The shaft joins a small motor's bell to its propeller and turns at 48,000 rpm at full throttle. Take the motor's mounting face as zero.

Two bearings with 1.5 mm bores sit at 0.1 to 2.1 mm and 3.8 to 5.8 mm; the shaft must slide through them at assembly. The bell has a 1.48 mm bore from 6.4 to 8.3 mm and is pressed on. A 0.6 mm spacer with a 1.55 mm bore fills the gap between the upper bearing's inner ring and the bell, and keeps the shaft from dropping. The propeller's hub, bore 1.48 mm and 5.5 mm long, is pushed on above that by hand.

Thrust of 0.6 N pulls the shaft upward and must end in the lower bearing's inner ring, with about 0.1 mm of end float. Below that bearing there is a 4.2 mm hole down to -1.5 mm, and nothing may stick out of it. Torque is 4.3 mN m. Propellers hit floors and walls. Dry use; 80,000 a year.

Torque hardly loads a pin this size: 16 × 4.3 / (π × 1.49³) is under 7 MPa. Bent shafts after a crash are the real risk, so it is 420 stainless, turned, hardened and then ground.

One plain diameter, 1.49 mm, serves every fit. It slides through the bearings with 0.01 mm to spare and is 0.01 mm tight in bell and propeller. A single diameter can be ground centreless.

A groove 1.2 mm across and 0.4 mm wide, from -0.5 to -0.1 mm, takes a 0.3 mm E-clip. With a 0.2 mm shim above it, 0.1 mm of float is left under the lower bearing. The groove lies outside both bearings, away from the bending at the propeller.

The ends are at -1.2 mm, inside the hole, and at 13.5 mm, which puts 5.2 mm of shaft in the hub. Chamfers of 0.2 mm lead it in.

The part in build123d (millimetres):

```python
"""Motor shaft. A plain ground pin with the clip's groove."""

from build123d import *

TUBE_TOP = 5.8
BEARING = (1.5, 4, 2)  # 681XZZ
SLIP = 0.01
BEARING_Z = (0.1, TUBE_TOP - BEARING[2])
SHAFT_D = BEARING[0] - SLIP
SHAFT_Z = (-1.2, 13.5)
SHAFT_CHAMFER = 0.2
SHIM_T = 0.2
CLIP_T = 0.3
GROOVE_D = 1.2
GROOVE_W = 0.4
END_FLOAT = 0.1
CLIP_Z = BEARING_Z[0] - END_FLOAT - SHIM_T - CLIP_T

r, c, (low, top) = SHAFT_D / 2, SHAFT_CHAMFER, SHAFT_Z
with BuildPart() as shaft:
    with BuildSketch(Plane.XZ):
        Polygon((0, low), (r - c, low), (r, low + c), (r, CLIP_Z), (GROOVE_D / 2, CLIP_Z), (GROOVE_D / 2, CLIP_Z + GROOVE_W), (r, CLIP_Z + GROOVE_W), (r, top - c), (r - c, top), (0, top), align=None)
    revolve(axis=Axis.Z)

result = shaft.part
```
